In a ball launcher, each drive motor hangs in a steel tube of 100 mm outside and 94 mm inside diameter, and its face is screwed to the tube's end floor, which is this part. The motor is 72 mm across, with a 25 mm spigot and four M6 threads on a 56 mm circle. It must slide 16 mm toward the ball, to set the grip, and be clamped anywhere on the way. An M8 x 1 speed sensor stays fixed in the floor and reads magnets that circle the motor's axis at 42 mm radius. The wheel on the shaft takes up to 1,100 N from a ball, 76 mm in front of the motor's face and along the slide. The tube is welded on. Dry halls, 200 a year.

The slide sets the pattern: a 25.2 mm slot guides the spigot, and four 6.6 mm slots pass the screws, all with 16 mm of travel. The disc is 100 mm across, its centre 6 mm along the travel. The motor then clears the tube by 1 mm at the far end and 5 mm at the other.

The sensor's thread is 41.5 mm beside the line of travel, at its middle. From end to end its distance to the shaft changes only from 41.5 to 42.3 mm, so it always sees the magnets, and it clears the motor by 1.5 mm.

The ball's push bends the floor with 1,100 x 0.076 = 84 N m, half on each side of the motor. At the slots about 53 mm of width is left; 6 mm of S235 there sees some 130 MPa, while 4 mm would see 297 and yield. It also gives the sensor six threads. The plate is laser-cut, tapped, tumbled and welded to its tube.

The part in CadQuery (millimetres):

```python
"""Pot floor."""

import math
import cadquery as cq

CLEAR = {2.5: 2.9, 3: 3.4, 4: 4.5, 5: 5.5, 6: 6.6, 8: 9, 12: 13}  # clearance holes


def polar(radius, angle):
    return radius * math.cos(math.radians(angle)), radius * math.sin(math.radians(angle))


POT_D = 100
POT_FLOOR_T = 6
MOTOR_TRAVEL, POT_SHIFT = 16, 6  # each motor slides toward the ball in slots, so the gap is set from 160 to 128
MOTOR_SPIGOT = 25
MOTOR_PCD = 56
MOTOR_HOLES = [polar(MOTOR_PCD / 2, 45 + 90 * k) for k in range(4)]
SENSOR_R = 42
SENSOR_AT = (SENSOR_R - 0.5, -MOTOR_TRAVEL / 2)
SENSOR_D = 8


def slotted(body, points, d):
    """The slot for something of that diameter that slides with a motor, from each point toward -y."""
    return (
        body.pushPoints([(x, y - MOTOR_TRAVEL / 2) for x, y in points])
        .slot2D(MOTOR_TRAVEL + d, d, 90)
    )


profile = cq.Workplane("XY").pushPoints([(0, -POT_SHIFT)]).circle(POT_D / 2)
profile = slotted(profile, [(0, 0)], MOTOR_SPIGOT + 0.2)
profile = slotted(profile, MOTOR_HOLES, CLEAR[6])

result = profile.pushPoints([SENSOR_AT]).circle(SENSOR_D / 2).extrude(POT_FLOOR_T)
```
